Pressing this button starts every fill and delivery of a hand-held pipette; 5,000 a year are needed, in a handle wiped with 70% ethanol. In mm from its pivot axis, x toward the tips and z outward, the shell gives a slot 6.3 wide from x −1.9 to 23.4, with a fixed tongue 3.3 wide on its centre line from x −4.5 to 3.8, which rises to z 8.05, and the shell's outer face at about z 4.2; its pivot grooves are 2 wide and lie 3.2 to 5.2 either side of centre, closed by a circuit board at z −0.95. A switch on that board, 4.7×3.5, has the top of its plunger at x 15, z 1.55 and needs 2.5 N over 0.7 of travel, and just past the slot's end the shell's inner face, at z 2, can stop the button's return.

I make the button a long rocker, so that the thumb need not land on one spot. Pressed 18 mm from the pivot, it needs 2.5 × 15 / 18 = 2.1 N.

It is a PC-ABS moulding, 5.9 mm wide, which leaves 0.2 mm on each side of the slot. Two pockets from below leave walls of 1.3 mm, since a solid bar would sink on its visible face. The rib between the pockets stands over the plunger and presses it. It is 0.8 mm thick at its root, 0.6 of the 1.3 mm top wall, and 0.7 mm at its foot, with 0.3 mm radii. A 1.4 mm root with 0.65 mm radii would make the plastic 2.0 mm thick where rib and top wall meet, and leave a sink line across the visible face; here it is 1.55 mm thick.

Two 1.8 mm trunnions lie in the shell's 2 mm grooves. They are moulded on, so no pin is needed, and the board keeps them in. The pivot end forks round the shell's tongue.

At the free end a small lip reaches 1.2 mm under the shell and stops the button on its way up. The switch's own dome returns it. The top stands 7.95 mm above the pivot, about 3.7 mm proud of the shell, so the thumb finds it by feel.

The part in FreeCAD (millimetres):

```python
"""Start button. Rocks on two trunnions; a rib inside presses the start switch.

The origin is on the pivot axis, with z outward, but x runs away from the tips, against the brief's: the switch is at x -15.
"""

import math

import FreeCAD as App
import Part
from FreeCAD import Vector

DRAFT, WALL = 1, 1.8
NECK = 11.25
FRONT = 13.5
GRIP_X = 17
PANEL_X = 73
BUTTON_AT, BUTTON_L, BUTTON_W, BUTTON_TOP, BUTTON_SKIRT, BUTTON_WALL = (70, 2.1, 8.55), 23, 5.9, 16.5, 1.3, 1.3
SWITCH_X = 55
SWITCH_BODY = (4.7, 3.5)
SWITCH_H = 2.5
BOARD_Z = 6.8
BOARD_T = 0.8
BOARD_TOP = BOARD_Z + BOARD_T


def outline(x0, x1, y0, y1, z, r=0):
    """A rectangular wire at height z, with its corners rounded by r."""
    if not r:
        return Part.makePolygon([Vector(x0, y0, z), Vector(x1, y0, z), Vector(x1, y1, z), Vector(x0, y1, z), Vector(x0, y0, z)])
    centres = [(x1 - r, y1 - r), (x0 + r, y1 - r), (x0 + r, y0 + r), (x1 - r, y0 + r)]
    arcs = [Part.makeCircle(r, Vector(x, y, z), Vector(0, 0, 1), 90 * i, 90 * i + 90) for i, (x, y) in enumerate(centres)]
    edges = []
    for i, arc in enumerate(arcs):
        following = arcs[(i + 1) % 4]
        edges += [arc, Part.makeLine(arc.Vertexes[-1].Point, following.Vertexes[0].Point)]
    return Part.Wire(edges)


def block(x0, x1, y0, y1, z0, z1, draft=DRAFT, r=0):
    """A block with its outline at height z0, drawn to z1 and narrowing by its draft on the way."""
    if not draft:
        return Part.makeBox(x1 - x0, y1 - y0, z1 - z0, Vector(x0, y0, z0))
    d = abs(z1 - z0) * math.tan(math.radians(draft))
    start = outline(x0, x1, y0, y1, z0, r)
    end = outline(x0 + d, x1 - d, y0 + d, y1 - d, z1, r - d if r else 0)
    return Part.makeLoft([start, end], True, True)


def pad(at, size, z0, z1, more=0, draft=DRAFT):
    """A block about a centre, larger by more on each side."""
    dx, dy = size[0] / 2 + more, size[1] / 2 + more
    return block(at[0] - dx, at[0] + dx, at[1] - dy, at[1] + dy, z0, z1, draft)


def front_z(x):
    return NECK + (FRONT - NECK) * (x - GRIP_X) / (PANEL_X - GRIP_X)


def button_hollow():
    """Two pockets, with the rib for the switch between them, and room in the skirt for the switch's body"""
    rib, foot = (SWITCH_X - BUTTON_AT[0], 0), BOARD_TOP + SWITCH_H - BUTTON_AT[2]
    ceiling = BUTTON_TOP - BUTTON_AT[2] - BUTTON_WALL
    room = block(1.2 - BUTTON_L, -5.4, -1.65, 1.65, 1, ceiling, r=1.5)
    pockets = room.cut(pad(rib, (0.8, 6), 8, 0, draft=0.5))  # 0.6 of the top wall, and small radii, against a sink line on the visible face
    edges = []
    for e in pockets.Edges:
        c = e.CenterOfMass
        if c.z > ceiling - 0.01 or abs(c.x - rib[0]) < 1 and c.z > foot:
            edges.append(e)
    pockets = pockets.makeFillet(0.3, edges)
    return pockets.fuse(pad(rib, SWITCH_BODY, 1, foot, 0.4, 0)).removeSplitter()


half, top, skirt = BUTTON_W / 2, BUTTON_TOP - BUTTON_AT[2], BUTTON_SKIRT
button = block(-BUTTON_L, 9, -half, half, skirt, top, r=half - 0.3)
button = button.makeFillet(0.6, [e for e in button.Edges if e.CenterOfMass.z > top - 0.01])
button = button.cut(block(1.6, 10, -4, 4, 10, 0, 0.5))
button = button.cut(block(-4, 10, -1.85, 1.85, 10, 0, 0.5, BUTTON_WALL / 2))

bevel = block(-9, 9, -9, 9, 0, 5, 0)
bevel.rotate(Vector(0, 0, 0), Vector(0, 1, 0), 42)
bevel.translate(Vector(1.6, 0, top - 2.6))
button = button.cut(bevel)
button = button.cut(button_hollow())

pieces = [block(-BUTTON_L - 1.6, 0.8 - BUTTON_L, -1.3, 1.3, skirt - 0.2, front_z(BUTTON_AT[0] - BUTTON_L - 1.6) - WALL - BUTTON_AT[2], 0)]  # its upper stop
for side in (-1, 1):
    y0, y1 = sorted((side * 1.76, side * half))
    pieces.append(block(-1.3, 1.7, y0, y1, -0.85, skirt, 0))
    pieces.append(Part.makeCylinder(1.8 / 2, 5.1 - 2.2, Vector(0, side * 2.2, 0), Vector(0, side, 0)))

result = button.multiFuse(pieces).removeSplitter()
Part.show(result)
```
